A variable vacuum capacitor is tuned by lifting one electrode. This part guides that electrode from the air side, pulls it up and leads its heat away. Sizes are in mm, heights from the part's foot with the electrodes fully meshed.

- Foot: joined in a blind copper socket, 14 bore and 2 deep.
- Guide: a greased aluminium bore of 14, its mouth at height 17.1. The part slides 14.3 up in it.
- The electrode's tip hangs 16 below the foot. Guide play may move it 0.17 aside at most, tolerances included.
- Lead screw: shoulder seated at height 52, M6 stud 9 long. It is tightened from above before the guide is fitted, and the thin bellows round this part must not feel the torque.
- Pull: 180 N. The socket reaches about 205 °C, estimated.
- Life: 40,000 strokes; 1,000 parts a year.

Heat decides the material. From socket to guide there is 15 mm of tube with 132 mm² of section. In chromium copper, at 320 W/m K, that is 0.015 / (0.000132 × 320) = 0.36 K/W. Stainless steel would have about twenty times as much. The tube is turned and nickel plated.

It is 13.92 mm across, so it has 0.08 of play in the guide. At full mesh about 34 mm lies inside. The electrode's tip is 33 mm below the guide's mouth and can move 0.04 + 0.08 × 33 / 34 = 0.12 mm aside, which leaves some of the 0.17 for tolerances.

A 5 mm bore runs through. It vents the blind socket during brazing and is also the drill size for the M6 thread, which is 10.5 mm deep.

Two flats, 12 mm across and 3 mm high, let a spanner hold the top end. Without them, tightening the lead screw would twist the bellows.

CAD program (OpenSCAD, mm):

```openscad
// Lead tube. Slides greased in the bearing support, on the air side, and leads the moving electrode's heat into it.

$fn = 96;
eps = 0.01;

EDGE = 0.3;  // broken edges
COATED_PLAY = 0.08;
TAP_DEPTH = 10.5;
TUBE_D = 14;
TUBE_L = 52;
TUBE_BORE = 5;
TUBE_FLATS = 12;
SPANNER_H = 3;
STUD_D = 6;

outside = TUBE_D - COATED_PLAY;

// A cylinder on the z axis with both ends chamfered.
module chamfered_rod(d, h, edge) {
    rotate_extrude()
        polygon([
            [0, 0],
            [d / 2 - edge, 0],
            [d / 2, edge],
            [d / 2, h - edge],
            [d / 2 - edge, h],
            [0, h]
        ]);
}

// Cutters for two flats, facing +y and -y, open at the top.
module flats(across, low, high) {
    for (a = [90, 270])
        rotate([0, 0, a])
            translate([across / 2, -across / 2, low])
                cube([across, across, high - low + eps]);
}

difference() {
    chamfered_rod(outside, TUBE_L, EDGE);

    // vents its braze seat
    translate([0, 0, -eps])
        cylinder(d = TUBE_BORE, h = TUBE_L + 2 * eps);

    flats(TUBE_FLATS, TUBE_L - SPANNER_H, TUBE_L);

    // tapped hole for the stud; the bore is its tap drill
    translate([0, 0, TUBE_L - TAP_DEPTH])
        cylinder(d = STUD_D, h = TAP_DEPTH + eps);
}
```
